A cross member ties the two front thruster mounts of an underwater vehicle together through its side plates, and carries ballast in its ends. It stands between the floors of two facing sockets, 32.6 mm in bore and 322.4 mm apart, and passes plate slots 33 mm wide; into each end goes a bonded steel plug, 27.9 mm in diameter for 24 mm and then 26 mm for another 26 mm, and a screw in this plug draws the end against its socket floor. A thruster can be knocked with 50 N, 148 mm above the member's axis, the sea presses with 0.6 MPa (0.9 MPa in the proof test), and two are made a year.

Standard 32 x 2.4 mm PVC pipe fits the sockets with 0.6 mm of play and doesn't corrode. A lathe cuts it to 322.4 mm, so that both ends meet their socket floors, and bores the seats.

Each seat is 28 mm in diameter and 24 mm deep, which leaves the plug 0.1 mm for adhesive. The pipe's own 27.2 mm bore begins behind it. That step stops the plug flush with the end, and still clears the plug's 26 mm tail by 0.6 mm all round.

The knock bends the tube with at most 50 x 148 = 7.4 N m. At the bored end, the weakest section, that is 7.4 N m / 1,330 mm³ = 5.6 MPa. The closed tube holds air, but its wall would buckle only near 3.7 MPa. Chamfers of 0.5 mm lead it into the sockets and the plugs into it.

The model, in CadQuery:

```python
"""Front tube."""

from math import cos, radians, sin, tan
import cadquery as cq

EDGE = 0.5  # lead-in chamfers
LEAN = 24
PLATE_T, SKID_Y = 12, 198
FRONT_Z = 110
STAND_OFF = 62
TUBE_END = 52
CROSS_D = 32
CROSS_BORE = 27.2
PLUG_SEAT = 28
PLUG_L = 24
SIN, COS, TAN = sin(radians(LEAN)), cos(radians(LEAN)), tan(radians(LEAN))
SKID_Z = PLATE_T * SIN


def plate_y(z, out=0):
    """Half the width at height z, at a distance out from the plates' outer faces."""
    return SKID_Y - (z - SKID_Z) * TAN + out / COS


def cross_length(z):
    return 2 * (plate_y(z) + STAND_OFF - TUBE_END)


def half_section(points):
    """The sketch that a turned piece is revolved from; points are (diameter, z)."""
    return cq.Workplane("XZ").polyline([(d / 2, z) for d, z in points]).close()


def pipe_outside(d, length, edge=EDGE):
    return [(d - 2 * edge, 0), (d, edge), (d, length - edge), (d - 2 * edge, length)]


def pipe_mouth(bore):
    return [(bore + 2 * EDGE, 0), (bore, EDGE)]


def pipe_seat(seat, depth, bore):
    """The bored end of a pipe at z = 0, from its mouth inward."""
    return pipe_mouth(seat) + [(seat, depth), (bore, depth)]


def seated_pipe(d, length, seat, far=None):
    """far is the bore of the other end, if that differs."""
    return pipe_outside(d, length) + [(a, length - z) for a, z in far or seat] + seat[::-1]


CROSS_SEAT = pipe_seat(PLUG_SEAT, PLUG_L, CROSS_BORE)
z = FRONT_Z

tube = half_section(seated_pipe(CROSS_D, cross_length(z), CROSS_SEAT)).revolve(
    360, (0, 0, 0), (0, 1, 0)
)

result = tube
```
